Two soft fingers are held in a gripper by their rims, and this plate traps them against the air block. Datum: the sealing face, z downward.

- Air block: flat face, shared eight-lobed outline within 56 × 50 mm. M3 screws at (±11, ±21.5) and (±22, ±10.5) reach 5.5 mm below the face.
- Fingers: gripping faces at x = ±3.5, necks running outward 12.5 mm deep and 30 mm wide, front corners small, back corners 5.3 mm in radius. The necks want support down to z = 9.5.
- Rims: 2 mm wide all round, 2.4 mm thick, with a 0.6 mm bead on top; rim and bead together are to be squeezed by a fifth. Rubber needs room to bulge.
- Air pushes each finger down with up to 52 N.
- Fingers are fed through from above with their folds pinched flat.
- Light; 800 plates a year.

If the seal depended on screw torque, someone would crush it. The pockets are therefore 2.4 mm deep, the same as the rims, and the plates close metal to metal. Rim and bead, 3.0 mm high together, are squeezed by the bead's 0.6 mm and no more: 0.6 / 3.0, a fifth.

Each pocket is 0.5 mm larger than the rim all round. Between the two pockets that leaves a 2 mm web, and the nearest screws also keep 2 mm of metal. The windows below clear the necks by 0.1 mm front and back, with broken edges where the rubber bears.

The plate is 5.5 mm thick, the full reach of the screws. A collar carries the support 4 mm further, to 9.5 mm, without thickening the whole outline. It is 36.5 × 35 mm at its underside and widens upward at 12°, with a little over 2 mm of wall outside the windows. I mill it from 6061-T6 in two set-ups, pockets and threads from the sealing side, and anodise it.

The model, in FreeCAD:

```python
"""Clamp plate. The collar's underside lies on z = 0 and z runs upward here, so the sealing face is at z = 9.5."""

import math
import FreeCAD as App
import Part
from FreeCAD import Vector

EDGE = 0.4
PLATE_L = 56
PLATE_W = 50
PLATE_SIDE, PLATE_END = 32, 17  # what the slanted corners leave of the long and the short edges
SIDE_SCALLOP_R, SIDE_SCALLOP, SIDE_LOBE_R = 11, 3.5, 3
END_SCALLOP_R, END_SCALLOP, END_LOBE_R = 6, 2.5, 1.5
CLAMP_SCREW = (3, 8)
CLAMP_HOLES = [(sx * x, sy * y) for x, y in ((11, 21.5), (22, 10.5)) for sx, sy in ((1, 1), (-1, 1), (-1, -1), (1, -1))]
CLAMP_T, COLLAR_H = 5.5, 4
COLLAR_L, COLLAR_W, COLLAR_R, COLLAR_TAPER = 36.5, 35, 5, 12  # at its underside; degrees
WINDOW_PLAY, WINDOW_R = 0.1, 1.6
POCKET_PLAY = 0.5  # room for the rim to bulge
FINGER_GAP = 7
FINGER_W = 30
NECK_DEPTH = 12.5
SIDE_LEAN = 0.1
BACK_R = 5.3
RIM_W, RIM_T = 2, 2.4
NECK_L = CLAMP_T + COLLAR_H
UP = Vector(0, 0, 1)
FINGER_PLACES = [
    App.Placement(Vector(0, 0, 0), App.Rotation(UP, turn)) * App.Placement(Vector(FINGER_GAP / 2, 0, 0), App.Rotation())
    for turn in (0, 180)
]


def rounded_polygon(corners, z=0):
    """A closed wire round the corners, each given as x, y and radius."""
    points = [Vector(x, y, z) for x, y, r in corners]
    arcs = []
    for i, (x, y, r) in enumerate(corners):
        p = points[i]
        back = (points[i - 1] - p).normalize()
        ahead = (points[(i + 1) % len(points)] - p).normalize()
        half_angle = back.getAngle(ahead) / 2
        reach = r / math.tan(half_angle)
        inward = (back + ahead).normalize()
        middle = p + inward * (r / math.sin(half_angle) - r)
        arcs.append((p + back * reach, middle, p + ahead * reach))
    edges = []
    for i, arc in enumerate(arcs):
        edges.append(Part.Arc(*arc).toShape())
        edges.append(Part.LineSegment(arc[2], arcs[(i + 1) % len(arcs)][0]).toShape())
    return Part.Wire(edges)


def plate_body():
    """Eight lobes for the screws, with a scallop in the middle of each edge."""
    corner = [(PLATE_L / 2, PLATE_END / 2), (PLATE_SIDE / 2, PLATE_W / 2)]
    half = corner + [(-x, y) for x, y in reversed(corner)]
    points = [Vector(x, y, COLLAR_H) for x, y in half + [(-x, -y) for x, y in half]]
    body = Part.Face(Part.makePolygon(points + points[:1])).extrude(Vector(0, 0, CLAMP_T))
    side = Part.makeCylinder(SIDE_SCALLOP_R, CLAMP_T, Vector(0, PLATE_W / 2 + SIDE_SCALLOP_R - SIDE_SCALLOP, COLLAR_H))
    end = Part.makeCylinder(END_SCALLOP_R, CLAMP_T, Vector(PLATE_L / 2 + END_SCALLOP_R - END_SCALLOP, 0, COLLAR_H))
    for scallop in (side, end):
        body = body.cut(scallop).cut(scallop.rotated(Vector(0, 0, 0), UP, 180))

    # upright edges have their centres at half the plate's thickness
    middle = COLLAR_H + CLAMP_T / 2
    body = body.makeFillet(SIDE_LOBE_R, [
        e for e in body.Edges
        if abs(e.CenterOfMass.z - middle) < 0.01 and abs(e.CenterOfMass.y) > PLATE_W / 2 - 0.01
    ])
    return body.makeFillet(END_LOBE_R, [
        e for e in body.Edges
        if abs(e.CenterOfMass.z - middle) < 0.01 and abs(e.CenterOfMass.x) > PLATE_L / 2 - 0.01
    ])


def finger_section(front, depth, half, front_r, back_r):
    """A section across the finger: widest at the gripping wall, its sides lean in toward a round-cornered back."""
    back = half - SIDE_LEAN * (depth - front)
    return Part.Face(rounded_polygon([
        (front, -half, front_r), (depth, -back, back_r), (depth, back, back_r), (front, half, front_r)
    ]))


def neck_outline(margin):
    """What goes round the finger's neck at this distance."""
    neck = finger_section(0, NECK_DEPTH, FINGER_W / 2 + SIDE_LEAN * WINDOW_R, WINDOW_R - WINDOW_PLAY, BACK_R)
    return neck.makeOffset2D(margin)


def collar_outline(grow, z):
    """The collar's rounded rectangle, grown by this much on every side."""
    x, y, r = COLLAR_L / 2 + grow, COLLAR_W / 2 + grow, COLLAR_R + grow
    return rounded_polygon([(x, -y, r), (x, y, r), (-x, y, r), (-x, -y, r)], z)


collar = Part.makeLoft([
    collar_outline(0, 0),
    collar_outline(COLLAR_H * math.tan(math.radians(COLLAR_TAPER)), COLLAR_H),
], True, True)
plate = collar.fuse(plate_body()).removeSplitter()

cutters = [Part.makeCylinder(CLAMP_SCREW[0] / 2, CLAMP_T, Vector(x, y, COLLAR_H)) for x, y in CLAMP_HOLES]
plate = plate.cut(cutters)

pocket = neck_outline(RIM_W + POCKET_PLAY).extrude(Vector(0, 0, RIM_T))
window = neck_outline(WINDOW_PLAY).extrude(Vector(0, 0, NECK_L))
for place in FINGER_PLACES:
    plate = plate.cut(pocket.transformed(place.toMatrix()).translated(Vector(0, 0, NECK_L - RIM_T)))
    plate = plate.cut(window.transformed(place.toMatrix()))

flats = [f for f in plate.Faces if min(abs(f.CenterOfMass.z - z) for z in (0, NECK_L - RIM_T)) < 0.01]
plate = plate.makeChamfer(EDGE, [e for f in flats for w in f.Wires if not w.isSame(f.OuterWire) for e in w.Edges])

result = plate
Part.show(result)
```
